Each high-voltage bushing stands on an earthed aluminium tank neck. Its live conductor, 60 mm in diameter, runs down the axis. Design the earthed tube that surrounds the conductor at the bushing's foot, so that the electric field doesn't crowd at the metal edges there.

Heights are from the neck's joint face. The neck has a recess 192 mm across and 3 mm deep. Below it, a 168 mm bore runs down to 23 mm, where the neck widens. The porcelain stands on the joint face and must not rest on your part. Its bore is 174 mm up to a height of 198 mm and narrows above that. The metal flange round the porcelain's outside ends at 146 mm.

The room is filled with SF6 at 6 bar gauge. The conductor must withstand a 650 kV impulse. The shield carries only its own weight, but it can't be reached once the bushing is on. We build 1,200 a year.

A smooth earthed tube, reaching above the outer flange, moves the end of the earthed metal into the gas, where its edge can be rounded. I turn it from thick aluminium 6061-T6 tube and polish it, because a burr could start a discharge.

- **Bore 152 mm:** at 650 kV the field on the conductor is 650/(30 x ln(76/30)) = 23 kV/mm. A narrower tube would raise it.
- **Height:** the rim ends 189 mm above the joint, 43 mm past the outer flange and still below the porcelain's taper.
- **Rim:** the 3 mm wall thickens to 7 mm at the top, which gives room for 3 mm radii. It stays 4 mm clear of the porcelain.
- **Spigot:** 16 mm long and 0.08 mm over the neck's bore. The press fit both holds and earths the shield, with no screws in the field. Its inner edge has a 6 mm radius.
- **Flange:** 2.5 mm thick in the 3 mm recess, so the porcelain never touches it.

The model, in build123d:

```python
"""Earth shield. Its spigot is pressed into the neck, which holds and earths it. The flange stays clear of the porcelain, and the rim reaches above the base flange.
z = 0 is the floor of the neck's recess, 3 mm below the joint face."""

from math import acos, sin, tan
from build123d import *

SHIELD_R, SHIELD_H, SHIELD_SEAT_R, SHIELD_FLANGE, SHIELD_SPIGOT, THROAT_R = 76, 192, 96, 3, 16, 84
TIGHT = 0.02
HERE = Pos()


def corner_arc(before, corner, after):
    """Start, middle and end of a corner's radius; a chamfer is two points, and a sharp corner one."""
    p = Vector(*corner[:2])
    if len(corner) < 3:
        return [p]
    a, b = (Vector(*before[:2]) - p).normalized(), (Vector(*after[:2]) - p).normalized()
    half, r = acos(a.dot(b)) / 2, corner[2]
    if r < 0:
        return [p - a * r, p - b * r]
    return [p + a * (r / tan(half)), p + (a + b).normalized() * (r / sin(half) - r), p + b * (r / tan(half))]


def outline(points, plane=Plane.XY):
    """A closed sketch through corners (u, v), (u, v, radius) or (u, v, -chamfer)."""
    if sum(a[0] * b[1] - b[0] * a[1] for a, b in zip(points, [*points[1:], points[0]])) < 0:
        points = points[::-1]
    arcs = [corner_arc(points[k - 2], points[k - 1], points[k]) for k in range(len(points))]
    edges = []
    for arc, following in zip(arcs, [*arcs[1:], arcs[0]]):
        edges += [Edge.make_three_point_arc(*arc)] if len(arc) == 3 else [Edge.make_line(*arc)] if len(arc) == 2 else []
        edges += [Edge.make_line(arc[-1], following[0])] if (arc[-1] - following[0]).length > 1e-6 else []
    with BuildSketch(plane) as sketch:
        add(Face(Wire(edges)))
    return sketch.sketch


def turn(points, on=HERE, mode=Mode.ADD):
    """Revolves a section of (r, z) corners about the z of a place."""
    revolve(on * outline(points, Plane.XZ), Axis.Z.located(on), mode=mode)


r, rim, spigot, flange = SHIELD_R, SHIELD_SEAT_R - 0.5, THROAT_R + 2 * TIGHT, SHIELD_FLANGE - 0.5
with BuildPart() as piece:
    turn([(r, -SHIELD_SPIGOT, 6), (spigot, -SHIELD_SPIGOT, -1), (spigot, 0), (rim, 0), (rim, flange), (r + 3, flange, -1), (r + 3, SHIELD_H - 22), (r + 7, SHIELD_H - 10),
          (r + 7, SHIELD_H, 3), (r, SHIELD_H, 3)])

result = piece.part
```
